Free-running wheel body for a pool robot, with a separate tyre and a decorative trim. Distances run outward from the body's inner rim edge.
- Axle: 10 mm stainless. The tray's boss ends at -5.5, a 16 mm retaining clip begins at 24.2.
- Tyre: elastic, 115 mm outside, 103.7 mm bore, 30 mm wide. Its bore has ten pockets, 8 x 3 mm, evenly spaced round the middle of its width, with their floors 53.2 mm from the axis. It must not creep round or walk off.
- Trim: a ring of 94 to 100 mm diameter resting at 26.5, with a hollow spoke about 25 mm wide, whose edges come down to 24 inside 41 mm radius and to 27.2 outside 44. Four legs, 6 mm wide, stand at 47 mm radius, 90° apart from 67.5° off the spoke; their barbs catch at 18.5. The spoke's face, from 27.2 to 29, has a slot right through it, 21.3 x 2.4 mm, along the spoke's middle and centred at 30.5 mm radius.
- Load: 120 N on one wheel at worst.
- Runs wet, with sand about, and is never greased.
- Yearly number: 120,000.

Polypropylene runs on wet stainless without grease, shrugs off chlorine and is light, and moulding gives the hub, rim and trim seats in one piece.

The hub is 29 mm long, so 120 N is only 0.4 MPa on average over the axle. Its bore is 10.3 mm at the waist and opens to 10.6 at both ends: two core pins meet there, and the play lets water flush sand out. The rim is 104.4 mm across, so the tyre is stretched by 0.7 mm, and ten lugs, 8 x 3 mm and 1 mm high, key it against creeping and walking. The mould parts on those lugs, where the tyre hides the line.

A 2.3 mm dished web joins hub and rim, with eight 1.7 mm ribs on its hidden side. Four windows pass the trim's legs to ledges at 18.5 mm, and a raised key on the web locates the spoke.

The model, in build123d:

```python
"""Wheel."""

import math
from build123d import *

DRAFT = 1.5
RIB_DRAFT = 0.6
GAP = 0.3
TYRE_W = 29
RIM_R = 52.2
RIM_IN_R = 50
RIM_LUG_R, RIM_LUG_L, RIM_LUG_W, RIM_LUGS = 53.2, 8, 3, 10
DISH_R, DISH_Z, RING_R, RING_Z, WEB = 41.5, 24, 47, 26.5, 2.3
HUB_R, HUB_END, WHEEL_RIBS = 8.6, -5, 8
SPOKE_R, SPOKE_W, SPOKE_Z, KEY_AT, KEY_L, KEY_W = 14, 25, 27.2, 30.5, 21, 2
TRIM_HOOK_Z = 18.5
TRIM_HOOK_W = 6
TRIM_HOOK_ANGLE = 67.5
AXLE_D = 10


def tan(degrees):
    return math.tan(math.radians(degrees))


def drafted(outline, z0, z1, draft=DRAFT):
    """The outline stands at z0 and narrows toward z1."""
    face = outline.faces()[0]
    face = face if face.normal_at().Z > 0 else -face
    way = (0, 0, abs(z1 - z0))
    solid = Solid.extrude_taper(face, way, draft) if draft else Solid.extrude(face, way)
    return Pos(0, 0, z0) * (solid if z1 > z0 else solid.mirror(Plane.XY))


def rounded(w, l, r=0, at=(0, 0)):
    with BuildSketch() as outline:
        with Locations(at):
            RectangleRounded(w, l, r) if r else Rectangle(w, l)
    return outline.sketch


def polygon(points):
    return Face(Wire.make_polygon([(*p, 0) for p in points]))


def block(w, l, z0, z1, at=(0, 0), r=0, draft=0):
    return drafted(rounded(w, l, r, at), z0, z1, draft)


def peg(d, z0, z1, at=(0, 0), draft=0):
    """A round boss or core pin, d across at z0."""
    h, base = abs(z1 - z0), Plane((*at, z0), x_dir=(1, 0, 0), z_dir=(0, 0, z1 - z0))
    return Solid.make_cone(d / 2, d / 2 - h * tan(draft), h, base) if draft else Solid.make_cylinder(d / 2, h, base)


def turned(points):
    """A profile of (radius, z), turned about z."""
    return Solid.revolve(Face(Wire.make_polygon([(r, 0, z) for r, z in points])), 360, Axis.Z)


def across(outline, width):
    """An outline of (x, z), drawn out along y to both sides."""
    return Plane.XZ.location * drafted(outline, -width / 2, width / 2, 0)


def around(shape, count, start=0):
    return [Rot(0, 0, start + 360 * k / count) * shape for k in range(count)]


def rib(profile, root, z0, z1):
    """A radial rib of that (radius, z) profile, root thick at z0 and thinner toward z1."""
    return (across(polygon(profile), 2 * root) & block(400, root, z0, z1, draft=RIB_DRAFT)).solid()


def spoke_plan(grow):
    with BuildSketch() as plan:
        Circle(SPOKE_R + grow)
        Polygon((0, -SPOKE_R - grow), (RIM_R, -SPOKE_W / 2 - grow), (RIM_R, SPOKE_W / 2 + grow), (0, SPOKE_R + grow), align=None)
    return plan.sketch


def rim_lugs():
    """They key the tyre to the rim."""
    return around(block(2, RIM_LUG_L, (TYRE_W - RIM_LUG_W) / 2, (TYRE_W + RIM_LUG_W) / 2, (RIM_LUG_R - 1, 0)), RIM_LUGS)


bore, middle, back, waist = AXLE_D / 2 + GAP / 2, TYRE_W / 2, DISH_Z - WEB, (HUB_END + DISH_Z) / 2
with BuildPart() as wheel:
    add(turned([(bore, waist), (bore + 0.16, HUB_END + 0.5), (bore + 0.6, HUB_END), (HUB_R, HUB_END), (HUB_R + 0.3, back), (DISH_R + 0.8, back),
                (RING_R - 1.5, RING_Z - WEB), (RIM_IN_R - 0.3, RING_Z - WEB), (RIM_IN_R, 0), (RIM_R - 0.15, 0), (RIM_R, middle),
                (RIM_R - 0.15, TYRE_W), (RIM_IN_R + 0.2, TYRE_W), (RIM_IN_R + 0.1, RING_Z), (RING_R - 0.1, RING_Z),
                (RING_R - 0.2, TYRE_W - 0.3), (RING_R - 0.9, TYRE_W - 0.3), (DISH_R, DISH_Z), (bore + 0.16, DISH_Z)]))
    profile = [(HUB_R - 1, 6), (11, 6), (36, back - 1), (DISH_R + 1, back - 1), (RIM_IN_R + 1, 14), (RIM_IN_R + 1, RING_Z - 1), (RING_R - 1.5, RING_Z - 1), (DISH_R, back + 1), (HUB_R - 1, back + 1)]
    add(around(rib(profile, 1.7, RING_Z - 1, 0), WHEEL_RIBS))
    add(rim_lugs())
    # seat, key and catches for the trim
    add(drafted(spoke_plan(0.2), SPOKE_Z, TYRE_W, 0) & peg(2 * RING_R, 0, TYRE_W), mode=Mode.SUBTRACT)
    add(block(KEY_L, KEY_W + 0.2, DISH_Z, TYRE_W, (KEY_AT, 0), KEY_W / 2, 1))
    add(around(block(2, TRIM_HOOK_W + 1, RING_Z - 1, TRIM_HOOK_Z, (RING_R - 1.05, 0), draft=1), 4, TRIM_HOOK_ANGLE))
    add(around(block(2.3, TRIM_HOOK_W + 0.6, RING_Z - WEB, RING_Z, (RING_R + 1.1, 0)), 4, TRIM_HOOK_ANGLE), mode=Mode.SUBTRACT)

result = wheel.part
```
